We need the upper cover of a micro servo. It closes the gear room, carries the output and hangs the servo in its frame. Heights count from the seam with the case below, x from the middle.

- Case: 23 x 12 mm; lips 0.5 high, outer faces at y ±5.1.
- Frame: opening 23.3 x 12.3 mm, two M1.6 screws 28.6 mm apart, 36 mm of length free.
- Upper output bearing: 8 mm outside, 2 wide, axis x -5.9, underside z 6.4. A 4.8 mm spline passes out; the horn's hub starts at z 9.6.
- Gear pin: 1 mm, x -0.2, top end z 7.3, pushed sideways with 57 N. The gear on it ends at z 5.2.
- Output lug: 1.6 mm wide, reach 4.7, z 5.0 to 6.25. Stop it 90 degrees each side of the -x direction against 0.303 N m.
- Four 1.2 mm thread-forming screws from below at x ±10.2, y ±4.7, tips at z 3.0.
- Volume: 30,000 a year.

Bearing seat, pin seat, stops and ears all fit into one moulding of PA6-GF30, parted under the ears. One core forms the bearing and pin seats, so their distance does not depend on a second set-up.

The bearing's seat is 7.96, a 0.04 press. The pin's seat is 0.99 and 2 mm deep: 57 N / 2 mm² = 29 MPa. It ends 0.7 mm under the top, so a low tongue outside adds 0.25 there.

Walls are 0.85 at the seam, and about 0.7 where the end wall is relieved for the lug. The roof is 1.0, and 0.85 under the label's recess. A post in each corner has a tapered 1.0 mm pilot, in which the screw forms 3 mm of thread. The ears are 1.7 thick with 0.5 blends at their roots.

The stops are the weak spot. The bearing's way in cuts them back, so the lug bears on 0.66 x 1.05 mm: 70 N gives about 100 MPa. They need a test at stall.

The part in CadQuery (millimetres):

```python
"""Top cover."""

import math
import cadquery as cq

LENGTH = 23.0
WIDTH = 12.0
BEVEL, SKIRT_BEVEL = 0.7, 0.4                       # upright corners, and where they run out in the top cover
BOTTOM_H, MIDDLE_H, TOP_H = 3.2, 14.8, 8.0
JOINT_Z = BOTTOM_H + MIDDLE_H                       # seam between middle case and top cover
SCREW_X, SCREW_Y = 10.2, 4.7
CORNERS = [(i * SCREW_X, j * SCREW_Y) for i in (-1, 1) for j in (-1, 1)]
SCREW_PILOT = 1.0
PILOT_DEPTH = 6.5
DRAFT, LOW_DRAFT, INSIDE_R, RIM_R = 1.5, 0.5, 0.25, 0.3
LEAD_IN = 0.2
PLAY = 0.05                                         # a side round the lips, and between machined faces
END_GAP = 0.1                                       # under a moulded face
MODULE = 0.3
PAIR_TEETH = 38
OUTPUT_X = -5.9
PIN_X = OUTPUT_X + MODULE * PAIR_TEETH / 2
PIN_D = 1.0
PIN_L = 10.5
PRESS = 0.01
NYLON_PRESS = 0.04
GEAR_CHAMFER = 0.1
FIRST_FACE, SECOND_FACE, THIRD_FACE, OUTPUT_FACE = 0.8, 0.9, 1.2, 2.4
FIRST_PINION_FACE = 1.2
SECOND_PINION_FACE = 1.55
FINAL_PINION_FACE = 2.75
PROUD = 0.1                                         # a pinion's spigot and its plain collar are the gear's thrust faces
WHEEL_ROOM = 4.8                                    # radius that case and cover leave round the second wheel and the stop lug
DECK_H = 13.5
PIN_HOLE_DEPTH = 2.0                                # blind; it ends above the motor's bore
DECK_Z = BOTTOM_H + DECK_H
UPPER_BEARING = (5.0, 8.0, 2.0)
WASHER = (1.05, 2.5, 0.1)                           # between the first gear and the deck
SLEEVE_H = 1.25
FIRST_Z = DECK_Z + WASHER[2]
SECOND_Z = DECK_Z + SLEEVE_H + PLAY
THIRD_Z = FIRST_Z + 2 * PROUD + FIRST_FACE + FIRST_PINION_FACE + PLAY
OUTPUT_Z = SECOND_Z + PROUD + SECOND_FACE + SECOND_PINION_FACE + PLAY
PIN_Z = DECK_Z - PIN_HOLE_DEPTH + END_GAP           # the pin is pressed to the floor of its seat in the cover
WALL, ROOF, CORNER_R, EDGE_R = 0.85, 1.0, 0.9, 0.6
LUG_UNDER, LUG_T, LUG_SPAN, LUG_W, LUG_R = 1.7, 1.7, 32.4, 11.4, 1.2
LUG_PITCH, LUG_HOLE, LUG_BLEND = 28.6, 2.0, 0.5
BOSS_D, BOSS_H, BOSS_LIP, BOSS_HOLE, BOSS_BLEND = 9.4, 1.3, 0.8, 5.2, 0.2
TONGUE_W, TONGUE_H, TONGUE_END, TONGUE_R = 1.8, 0.25, 1.0, 0.15
LABEL_X, LABEL_W, LABEL_DEPTH, LABEL_R = (4.0, 10.2), 9.6, 0.15, 0.8
ROOM_DRAFT, POST_R, POST_DRAFT, PIN_BOSS_D = 1.2, 1.4, 0.7, 3.0
RING_RELIEF = (7.2, 0.1)                            # keeps the boss's lip off the bearing's inner ring
STOP_R, STOP_L = 3.6, 2.0                           # stops, a quarter turn each side of the case's long axis
BEARING_Z = JOINT_Z + TOP_H + BOSS_H - BOSS_LIP - RING_RELIEF[1] - UPPER_BEARING[2]
STOP_LUG_W = 1.6


def level(z, x=0.0):
    return cq.Workplane("XY", origin=(x, 0, z))


def rounded(length, width, r):
    return cq.Sketch().rect(length, width).vertices().fillet(r)


def cone(r1, r2, h, x, y=0.0, z=0.0):
    return cq.Workplane(obj=cq.Solid.makeCone(r1, r2, h, cq.Vector(x, y, z)))


def bevelled(bevel=BEVEL, z=0.0):
    """The case's outline."""
    return cq.Sketch().rect(LENGTH, WIDTH).vertices().chamfer(bevel).moved(cq.Location(cq.Vector(0, 0, z)))


def corner_blocks(r):
    """Blocks that fill the four corners out from a radius round each case screw."""
    centres = [(x + math.copysign(r, x), y + math.copysign(r, y)) for x, y in CORNERS]
    return cq.Sketch().push(centres).rect(4 * r, 4 * r).reset().vertices().fillet(r)


def rims(part, d, z):
    """The circular edges of one diameter at one height."""
    return part.edges("%CIRCLE").filter(lambda e: abs(2 * e.radius() - d) < 0.002 and abs(e.Center().z - z) < 0.002)


def top_cover_outside():
    """The top cover before it is hollowed."""
    walls = (
        level(LUG_UNDER)
        .placeSketch(rounded(LENGTH, WIDTH, CORNER_R))
        .extrude(TOP_H - LUG_UNDER, taper=DRAFT)
        .edges(">Z")
        .fillet(EDGE_R)
    )
    lugs = (
        level(LUG_UNDER)
        .placeSketch(rounded(LUG_SPAN, LUG_W, LUG_R))
        .extrude(LUG_T, taper=DRAFT)
        .edges(">Z")
        .fillet(RIM_R)
    )
    # Blends over the lugs' roots and down their sides
    cover = (
        walls.union(lugs)
        .edges()
        .filter(
            lambda e: LENGTH / 2 - 0.5 < abs(e.Center().x) < LENGTH / 2 + 0.1
            and LUG_UNDER + PLAY < e.Center().z < LUG_UNDER + LUG_T + PLAY
        )
        .fillet(LUG_BLEND)
    )
    # Skirt: its corners run out into the middle case's bevels
    skirt = (
        level(0)
        .placeSketch(bevelled(), bevelled(SKIRT_BEVEL, LUG_UNDER))
        .loft()
        .intersect(level(0).placeSketch(rounded(LENGTH, WIDTH, CORNER_R)).extrude(LUG_UNDER))
    )
    boss = cone(BOSS_D / 2, BOSS_D / 2 - PLAY, BOSS_H, OUTPUT_X, z=TOP_H).edges(">Z").fillet(EDGE_R)
    cover = cover.union(skirt).union(boss)
    cover = rims(cover, BOSS_D, TOP_H).fillet(BOSS_BLEND)
    tongue = (
        level(TOP_H, (OUTPUT_X + TONGUE_END) / 2)
        .slot2D(TONGUE_END - OUTPUT_X, TONGUE_W)
        .extrude(TONGUE_H)
        .edges(">Z")
        .fillet(TONGUE_R)
    )
    label = (
        level(TOP_H, sum(LABEL_X) / 2)
        .placeSketch(rounded(LABEL_X[1] - LABEL_X[0], LABEL_W, LABEL_R))
        .extrude(-LABEL_DEPTH)
    )
    return cover.union(tongue).cut(label)


ceiling, seat = TOP_H - ROOF, BEARING_Z - JOINT_Z
thrust = THIRD_Z + 2 * PROUD + THIRD_FACE + FINAL_PINION_FACE + END_GAP - JOINT_Z
seat_r, mouth_r = (UPPER_BEARING[1] - NYLON_PRESS) / 2, UPPER_BEARING[1] / 2 + PLAY

# Gear room with a screw post in each corner
posts = level(0).placeSketch(corner_blocks(POST_R)).extrude(ceiling, taper=-POST_DRAFT)
room = (
    level(0)
    .rect(LENGTH - 2 * WALL, WIDTH - 2 * WALL)
    .extrude(ceiling, taper=ROOM_DRAFT)
    .cut(posts)
    .edges(">Z")
    .fillet(INSIDE_R)
    .union(cone(WHEEL_ROOM + seat * math.tan(math.radians(LOW_DRAFT)), WHEEL_ROOM, seat, OUTPUT_X))
)
cover = top_cover_outside().cut(room)
cover = cover.union(level(seat, OUTPUT_X).circle(UPPER_BEARING[1] / 2 + WALL).extrude(ceiling - seat))

# Stops for the output gear's lug
stops = (
    level(ceiling)
    .pushPoints([(OUTPUT_X + (STOP_LUG_W + STOP_L) / 2, side * (STOP_R + WIDTH / 2 - WALL) / 2) for side in (-1, 1)])
    .rect(STOP_L, WIDTH / 2 - WALL - STOP_R)
    .extrude(OUTPUT_Z + OUTPUT_FACE + 2 * END_GAP - JOINT_Z - ceiling)
)
cover = cover.union(stops)

# Press seats of the gear pin and the upper bearing; one core forms both, 0.02 true to each other
cover = cover.union(level(thrust, PIN_X).circle(PIN_BOSS_D / 2).extrude(ceiling - thrust))
cover = cover.cut(level(thrust, PIN_X).circle((PIN_D - PRESS) / 2).extrude(PIN_Z + PIN_L - JOINT_Z - thrust))
cover = rims(cover, PIN_D - PRESS, thrust).chamfer(GEAR_CHAMFER)
for r, top in (
    (mouth_r, seat),
    (seat_r, seat + UPPER_BEARING[2]),
    (RING_RELIEF[0] / 2, seat + UPPER_BEARING[2] + RING_RELIEF[1]),
    (BOSS_HOLE / 2, TOP_H + BOSS_H),
):
    cover = cover.cut(level(0, OUTPUT_X).circle(r).extrude(top))
cover = cover.cut(cone(mouth_r, seat_r, LEAD_IN, OUTPUT_X, z=seat))
for x, y in CORNERS:
    cover = cover.cut(cone(SCREW_PILOT / 2, SCREW_PILOT / 2 - 0.06, PILOT_DEPTH, x, y))
lug_holes = (
    level(LUG_UNDER)
    .pushPoints([(-LUG_PITCH / 2, 0), (LUG_PITCH / 2, 0)])
    .circle(LUG_HOLE / 2)
    .extrude(LUG_T)
)

result = cover.cut(lug_holes)
```
